We need the piston rod for a 20 mm air cylinder, 5,000 a year. Take the shoulder at its piston end as zero.

Behind zero lies a clamped disc, 4.0 mm thick with a 6.0 mm bore, which the rod must centre. Then comes the piston's blind M5 thread, 9.5 mm deep. Ahead, a crosshead 7 mm thick with a through M5 thread bears on the rod at 41.5 mm.

In between, the rod slides in a bronze bush of 8.01 mm bore and through a nitrile seal with a wiper. The rod is pushed through that seal from behind at assembly. With the piston fully back, the wiper's edge stands 7.7 mm behind the crosshead, and the bumper may give 0.5 mm more. Both threads are tightened with a spanner. The rod pushes with 220 N and pulls with 185 N, in dust and release spray.

A wiper seal on a wet, dusty rod calls for a surface that is smooth and doesn't rust. The rod is turned in stainless steel 420, and its sealing length is ground to 7.96 mm, 0.05 mm under the bush.

Both ends are M5 studs drawn up to shoulders, so the threads don't set the position. The thinnest place is the 3.9 mm thread relief: 185 N / 11.9 mm² = 16 MPa from the pull. A 5.96 mm pilot, 3.7 mm long, centres the disc and stays 0.3 mm short of the piston, so the disc is what gets clamped.

Two flats, 7 mm across and 6 mm long, take the spanner at the front. They run out in 30 degree ramps, which let them pass the seal at assembly. Flats and ramps end 6.8 mm behind the crosshead, so the wiper stays on the round part even with the bumper squeezed. The front shoulder has the same ramp.

The part in FreeCAD (millimetres):

```python
"""Rod. z = 0 is the shoulder that the clamped disc, a magnet holder, bears on. Both studs are drawn up to a shoulder, with thread adhesive."""

from math import radians, tan

import FreeCAD as App
import Part
from FreeCAD import Vector

M5 = 5
LEAD_IN = 0.3
SEAL_RAMP = 30  # degrees off the axis, where a seal passes
HOLDER_BORE = 6
ROD_D, ROD_L, RUNNING_PLAY = 8, 41.5, 0.04
PILOT_L, REAR_STUD_L, FRONT_STUD_L = 3.7, 9.5, 7.8
RELIEF_D, RELIEF_W, STUD_CHAMFER = 3.9, 1.5, 0.6
FLATS_AF, FLATS_L = 7, 6


def half_section(steps):
    """Half the section of a round shape, from its (diameter, height) corners."""
    points = [Vector(d / 2, 0, h) for d, h in steps]
    return Part.Face(Part.makePolygon(points + points[:1]))


def stud(shoulder, length, way):
    """An M5 stud with its relief, from its shoulder to its tip."""
    steps = [(RELIEF_D, 0), (RELIEF_D, RELIEF_W), (M5, RELIEF_W), (M5, length - STUD_CHAMFER), (M5 - 2 * STUD_CHAMFER, length), (0, length)]
    return [(d, shoulder + way * h) for d, h in steps]


d, pilot = ROD_D - RUNNING_PLAY, HOLDER_BORE - RUNNING_PLAY
ramp = LEAD_IN / tan(radians(SEAL_RAMP))
rod = half_section([
    *stud(-PILOT_L, REAR_STUD_L, -1)[::-1], (pilot - 2 * LEAD_IN, -PILOT_L), (pilot, LEAD_IN - PILOT_L), (pilot, 0),
    (d, 0), (d, ROD_L - ramp), (d - 2 * LEAD_IN, ROD_L), *stud(ROD_L, FRONT_STUD_L, 1)]).revolve(Vector(0, 0, 0), Vector(0, 0, 1), 360)

# spanner flats, which run out in a ramp so that they pass the rod seal
x, z = FLATS_AF / 2, ROD_L - FLATS_L
corners = [(x, ROD_L), (x, z), (ROD_D, z - (ROD_D - x) / tan(radians(SEAL_RAMP))), (ROD_D, ROD_L), (x, ROD_L)]
profile = Part.makePolygon([Vector(px, -ROD_D, pz) for px, pz in corners])
flat = Part.Face(profile).extrude(Vector(0, 2 * ROD_D, 0))
for angle in (0, 180):
    rod = rod.cut(flat.rotated(Vector(0, 0, 0), Vector(0, 0, 1), angle))

result = rod
Part.show(result)
```
